Robot vacuums charge by driving over a dock, whose sprung contacts press up against the robot's underside. This is the robot's contact, one for each pole.

- It carries 0.6 A at 19 V.
- The dock's contact may land up to 5 mm off centre in either direction, and slides on as the robot docks.
- The plastic floor is 2.5 mm thick. It has two slots, 6.4 x 1.3 mm, whose centres lie 7.25 mm before and behind the pad's centre.
- A lead is soldered on from inside the robot.
- Room: 20 x 20 mm below the floor, 10 mm above it. It may stand no more than 1 mm below the floor, so as not to catch on sills.
- Damp from mopping; it must not tarnish.
- 120,000 a year, two in each robot, at the lowest cost.

A flat contact with its own fixing is a typical stamping, and at this number it costs little more than its metal. Brass C260 bends sharply without cracking and solders well. Nickel plating keeps the face bright where it gets damp.

The face is 14 x 11.2 mm, so a contact 5 mm off centre still lands on it. At 0.4 mm thick it barely stands out from the floor, and its rounded corners do not catch.

A tab 6 mm wide at the front and another at the rear bend up through the slots, with an inside radius of 0.4 mm. Above the floor they are folded inward and hold the pad without screws or glue. Each leaves about 3 mm lying flat on the floor inside, and the lead is soldered to one of them. The curved bends at front and rear also help a contact near the middle to slide on.

The model, in build123d:

```python
"""Charge pad."""

from math import pi
from build123d import *

THICK = 2.5
DRAFT = 1
SIDES = (1, -1)  # front, rear
PAD_SIZE = 14
PAD_T = 0.4
PAD_R = 0.4
PAD_TAB = 6


def disc(d, at=(0, 0)):
    with BuildSketch() as s:
        with Locations(at):
            Circle(d / 2)
    return s.face()


def rect(x0, x1, y0, y1, r=0):
    with BuildSketch() as s:
        with Locations(((x0 + x1) / 2, (y0 + y1) / 2)):
            RectangleRounded(abs(x1 - x0), abs(y1 - y0), r) if r else Rectangle(abs(x1 - x0), abs(y1 - y0))
    return s.face()


def centred(length, width, at=(0, 0), r=0):
    return rect(at[0] - length / 2, at[0] + length / 2, at[1] - width / 2, at[1] + width / 2, r)


def merged(*outlines, within=(), without=()):
    with BuildSketch() as s:
        add(outlines)
        for outline in within:
            add(outline, mode=Mode.INTERSECT)
        if without:
            add(without, mode=Mode.SUBTRACT)
    return s.face()


def prism(outline, a, b, draft=0, along="Z"):
    """The outline at a, narrowing by the draft toward b. It is drawn in (x, y) along Z, (y, z) along X, (x, z) along Y."""
    plane, a, b = {"Z": (Plane.XY, a, b), "X": (Plane.YZ, a, b), "Y": (Plane.XZ, -a, -b)}[along]
    solid = Solid.extrude(outline, (0, 0, b - a))
    if draft:
        walls = [f for f in solid.faces() if abs(f.normal_at().Z) < 0.5]
        solid = solid.draft(walls, Plane.XY if b > a else -Plane.XY, draft)
    return solid.moved(plane.offset(a).location)


def listed(outlines):
    return outlines if isinstance(outlines, list) else [outlines]


def pad(outlines, a, b, draft=DRAFT, along="Z", mode=Mode.ADD):
    add([prism(outline, a, b, draft, along) for outline in listed(outlines)], mode=mode)


def flipped(outline, side):
    return outline if side > 0 else outline.mirror(Plane.YZ)


def pad_section(folded):
    """Half the section of a charge pad. Its tab goes up through the floor and is folded over on it."""
    half, outer, rise = PAD_SIZE / 2 - PAD_R, PAD_R + PAD_T, THICK - PAD_R
    corner = lambda z, up: merged(disc(2 * outer, (half, z)), within=[rect(half, half + 2, z, z + 2 * up)], without=[disc(2 * PAD_R, (half, z))])
    leg = [rect(half + PAD_R, half + outer, PAD_R, rise), corner(rise, 1), rect(half - 3, half, THICK, THICK + PAD_T)]
    return merged(corner(PAD_R, -1), *(leg if folded else [rect(half + PAD_R, half + outer, PAD_R, rise + pi / 2 * (PAD_R + PAD_T / 2) + 3)]))


folded = True

with BuildPart() as p:
    pad(centred(PAD_SIZE, PAD_SIZE - 2 * PAD_R - 2, r=1), -PAD_T, 0, 0)
    pad(centred(PAD_TAB, PAD_SIZE - 2 * PAD_R), -PAD_T, 0, 0)
    pad([flipped(pad_section(folded), s) for s in SIDES], -PAD_TAB / 2, PAD_TAB / 2, 0, "X")

result = p.part
```
